- Job: lower half of a fork round a servo. It holds the link on the servo's axis from below, while an upper arm does the driving.
- Datum: front face of the frame that carries the fork; forward positive.
- Carrier: a foot 10 mm wide, from 4 to 18 mm forward, its flat underside 0.2 mm below the servo's boss, where this piece's top lies against it; tapped M2 at 8 and 14 mm.
- Pivot: Ø3.9 pin, upright, 77 mm forward and in line with the foot. Between the servo's boss and the pin's head there is 2.4 mm of height.
- Room: the back face of the frame ahead stands 4 mm forward of the pin's centre. The piece must clear it across the whole swing of ±80°.
- Load: about 40 N fore and aft at the pin, if the robot's hanging lines go slack. Dry.
- Quantity: 10 a year.

With the driving done above, this arm only keeps the axis in place, so a flat strip is enough. It is laser-cut from 2 mm 5052-H32, which leaves 0.4 mm of end play in the 2.4 mm gap.

The eye settles the shape. The frame ahead stands 4 mm from the pin's centre, so I make the eye 6.2 mm wide with a round end; its 3.1 mm radius clears the frame by 0.9 mm at any angle. Around the 4 mm hole that leaves walls of 1.1 mm. They carry 40 / (2 × 1.1 × 2) = 9 MPa, so nothing is lost by going narrow.

From there the arm widens steadily to 10 mm at the foot, which gives it sideways stiffness where the bending is greatest. Two 2.4 mm holes take M2 screws with 0.4 mm of play, so the eye can centre itself on the pin before they are tightened.

The part in build123d (millimetres):

```python
"""Medium pivot arm. Screwed under a bracket's foot; its eye turns on the pivot under the servo ahead.

Forward is -Y, from the front face of the carrying frame at y = 0; the code calls the frames ribs.
The arm's underside lies on z = 0, and the foot rests on its top at z = 2.
"""

from collections import namedtuple
from build123d import *

Servo = namedtuple("Servo", "name length width height ears ear_z hole_x hole_y hole shaft collar collar_h cover spline teeth spline_h screw arm_t reach tube_start stall speed amps fuse")
MICRO = Servo("Micro", 22.8, 12.2, 22.7, 32.3, 15.9, 27.8, 0, 2, 5.3, 11.6, 4, 5.6, 4.8, 21, 3.2, 2, 2, 24, 10, 0.15, 500, 0.6, 0.2)
MEDIUM = Servo("Medium", 29, 14, 28, 40, 20.5, 35, 0, 2.4, 7.5, 11.6, 2, 7, 4.8, 21, 4, 2, 2, 30, 11, 0.3, 400, 0.7, 0.25)
LARGE = Servo("Large", 40.4, 20, 38, 54.5, 28, 48, 10, 4.4, 10.1, 13, 2.5, 10, 5.9, 25, 4, 3, 2.5, 42, 10, 0.6, 315, 1.1, 0.35)
IDLER_H = 2.5
Rib = namedtuple("Rib", "servo half up down floor slot hole top_hole top_z upper side notch step screw_x tape_half")
SMALL_RIB = Rib(MICRO, 42.5, 38.5, 27, -14.3, (12.5, 8.5, 20.2, 3), 9.5, 6.5, 31.5, (21, 25), (31, 8), (12.5, -22), (4.5, -18.5), 18, 30)
HEAD_RIB = SMALL_RIB._replace(slot=(12.5, 11.5, 18.3, 1.5))
MEDIUM_RIB = Rib(MEDIUM, 48, 45, 28, -14.3, (12.5, 12.5, 24.5, 1), 9.5, 8, 37, (21, 32), (38, 8), (15, -22), (6, -18.5), 21, 35)
LARGE_RIB = Rib(LARGE, 59, 57.5, 34.5, -19, (17, 17, 33, 1), 10.5, 8.5, 46, (20, 43.5), (46.5, 7), (19, -28), (8, -22.5), 26, 35)
THIN, THICK = 3, 6
SCREW_PLAY = 0.4
M2_CLEAR = 2 + SCREW_PLAY
SHEET = 2  # the arm's thickness
STEM_W = 10
Fork = namedtuple("Fork", "t bend stem foot screws")
FORKS = {MEDIUM_RIB: Fork(SHEET, 2, STEM_W, 18, (8, 14)), LARGE_RIB: Fork(3, 4, 14, 21, (11, 17))}
PIVOT_ARM_W = 6.2  # at its eye, which clears a medium rib's back by 0.9 at any swing
PIN_HOLE = 4
END_PLAY = 0.4
Segment = namedtuple("Segment", "rib t piece hand link pitch span swing spigot sag roll", defaults=(0, 0, 0))
SEGMENTS = dict(enumerate([
    Segment(HEAD_RIB, THICK, "Head rib", -1, "tube", 70, 65, -62, 26, 6, 18),
    Segment(SMALL_RIB, THIN, "Small white rib", -1, "tube", 78, 80, -6, 34, 9, 14),
    Segment(MEDIUM_RIB, THIN, "Medium white rib", -1, "tube", 95, 80, 2, 42, 12, -7),
    Segment(LARGE_RIB, THIN, "Large clear rib", -1, "tube", 76, 65, -1, 16, 7),
    Segment(LARGE_RIB, THICK, "Thick clear rib", 1, "tube", 94, 45, 8, 34, 5),
    Segment(LARGE_RIB, THICK, "Thick white rib", 1, "tube", 94, 45, -7, 34, -3, 18),
    Segment(LARGE_RIB, THICK, "Thick white rib", 1, "tube", 76, 45, 7, 16, -2),
    Segment(LARGE_RIB, THICK, "Thick white rib", 1, "tube", 94, 85, 6, 34, -1),
    Segment(LARGE_RIB, THIN, "Large clear rib", 1, "bracket", 94, 90, 11),
    Segment(LARGE_RIB, THIN, "Large clear rib", 1, "bracket", 94, 90, -8),
    Segment(LARGE_RIB, THIN, "Large clear rib", 1, "tube", 91, 45, -5, 34, 3),
    Segment(MEDIUM_RIB, THIN, "Medium clear rib", 1, "bracket", 84, 80, 13),
    Segment(MEDIUM_RIB, THIN, "Medium white rib", 1, "bracket", 84, 80, -11),
    Segment(MEDIUM_RIB, THIN, "Medium white rib", 1, "tube", 79, 80, 12, 34, -3),
    Segment(MEDIUM_RIB, THIN, "Medium clear rib", 1, "tube", 78, 80, 1, 34, -3),
    Segment(SMALL_RIB, THICK, "Small clear rib", 1, "tube", 74, 65, 6, 34, -3),
    Segment(SMALL_RIB, THICK, "Small clear rib", 1, "tube", 82, 65, 23, 42, -6, 19),
    Segment(SMALL_RIB, THICK, "Tail plate", 1, None, 0, 0, 0),
], start=1))


def arm_height(servo):
    """The middle of the horn's arm above the case's foot."""
    return servo.height + servo.collar_h + servo.spline_h + servo.arm_t / 2


def spine(rib):
    """The height of horn and link in a rib's frame."""
    return rib.floor + arm_height(rib.servo)


def outer_bend(rib):
    """The outside radius of a bracket's bends."""
    return FORKS[rib].t + FORKS[rib].bend


def pivot_arm_top(rib):
    return rib.floor - IDLER_H - END_PLAY / 2


def bracket_sizes(rib):
    """Where the stem bends below and above, and how far ahead of the rib the servo's axis lies."""
    pitch = next(g.pitch for g in SEGMENTS.values() if g.rib is rib and g.link == "bracket")
    return pivot_arm_top(rib) + outer_bend(rib), spine(rib) + rib.servo.arm_t / 2 - FORKS[rib].bend, pitch - rib.servo.width / 2


def arm_outline(rib, eye_w, eye_hole, screws):
    """From above, from the end of the bend forward to the servo's axis."""
    x, root, stem, ahead = rib.servo.shaft, -outer_bend(rib), FORKS[rib].stem, bracket_sizes(rib)[2]
    with BuildSketch() as outline:
        with BuildLine():
            Polyline((x - eye_w / 2, -ahead), (x - stem / 2, root), (x + stem / 2, root), (x + eye_w / 2, -ahead))
            ThreePointArc((x + eye_w / 2, -ahead), (x, -ahead - eye_w / 2), (x - eye_w / 2, -ahead))
        make_face()
        with Locations((x, -ahead)):
            Circle(eye_hole / 2, mode=Mode.SUBTRACT)
        with Locations(*[(x, -y) for y in screws]):
            Circle(M2_CLEAR / 2, mode=Mode.SUBTRACT)
    return outline.sketch


rib = MEDIUM_RIB

with BuildPart() as arm:
    extrude(arm_outline(rib, PIVOT_ARM_W, PIN_HOLE, FORKS[rib].screws), amount=SHEET, dir=(0, 0, 1))

result = arm.part
```
